- Job: lines the inner edge of a hollow frame round each side of a cabinet, so that the frame is closed toward its opening.
- Datum: the middle of the frame's opening.
- Front neighbour: a flat ring, 75 mm wide, with an opening of 820 x 1,940 mm and corners of radius 225.
- Rear neighbour: the cabinet's steel wall, parallel to the ring and 74.4 mm behind its back. The lining joins both.
- On one side a separate panel stands in the opening, 5 mm smaller all round.
- No load but handling; the corner is in plain view, beside an aisle.
- Two frames a cabinet, 100 cabinets a year.

The lining has to follow a large rounded rectangle and stay flush with the ring's edge. A strip of 2.28 mm DC01, laser-cut 74.4 mm wide and rolled at the corner, does that without a tool of its own. It can be welded to ring and wall, and coated with them.

The question is where to split it. Half a frame would be a strip of 2,570 mm, too long for a 2,500 mm sheet. I take a quarter: legs of 185 and 745 mm, and one bend with an inner radius of 225. That is 1,285 mm of strip. Turned over, the same piece fits all four corners, so both frames use eight of one part. The butt seams fall in the middle of straight sides, where they are easy to grind flush.

The model, in FreeCAD:

```python
"""Rim inner band."""

import math

import FreeCAD as App
import Part
from FreeCAD import Vector

SKIN = 2.28
PLATE = 6.35
CAB_W, CAB_D, CAB_H, CAB_R = 930, 970, 2090, 300
WALL_IN = 382
WALL_OUT = WALL_IN + PLATE
RIM = (CAB_D, CAB_H, CAB_R, 75)  # a boxed frame: width, height, corner radius, face
RIM_INNER_DEEP = CAB_W / 2 - SKIN - WALL_OUT


def band(frame, inner=False):
    """The section of a rolled band behind a boxed frame's outer or inner edge: a quarter of it."""
    w, h, r, face = frame
    inset = face - SKIN if inner else 0
    x, y = w / 2 - inset, h / 2 - inset
    cx, cy = w / 2 - r, h / 2 - r  # centre of the corner
    r_out = r - inset
    r_in = r_out - SKIN
    c45 = math.cos(math.radians(45))

    p1 = Vector(0, y, 0)
    p2 = Vector(cx, y, 0)
    p3 = Vector(x, cy, 0)
    p4 = Vector(x, 0, 0)
    p5 = Vector(x - SKIN, 0, 0)
    p6 = Vector(x - SKIN, cy, 0)
    p7 = Vector(cx, y - SKIN, 0)
    p8 = Vector(0, y - SKIN, 0)
    mid_out = Vector(cx + r_out * c45, cy + r_out * c45, 0)
    mid_in = Vector(cx + r_in * c45, cy + r_in * c45, 0)

    edges = [
        Part.LineSegment(p1, p2).toShape(),
        Part.Arc(p2, mid_out, p3).toShape(),
        Part.LineSegment(p3, p4).toShape(),
        Part.LineSegment(p4, p5).toShape(),
        Part.LineSegment(p5, p6).toShape(),
        Part.Arc(p6, mid_in, p7).toShape(),
        Part.LineSegment(p7, p8).toShape(),
        Part.LineSegment(p8, p1).toShape(),
    ]
    return Part.Face(Part.Wire(edges))


section = band(RIM, True).translated(Vector(0, 0, -RIM_INNER_DEEP / 2))
strip = section.extrude(Vector(0, 0, RIM_INNER_DEEP))

result = strip
Part.show(result)
```
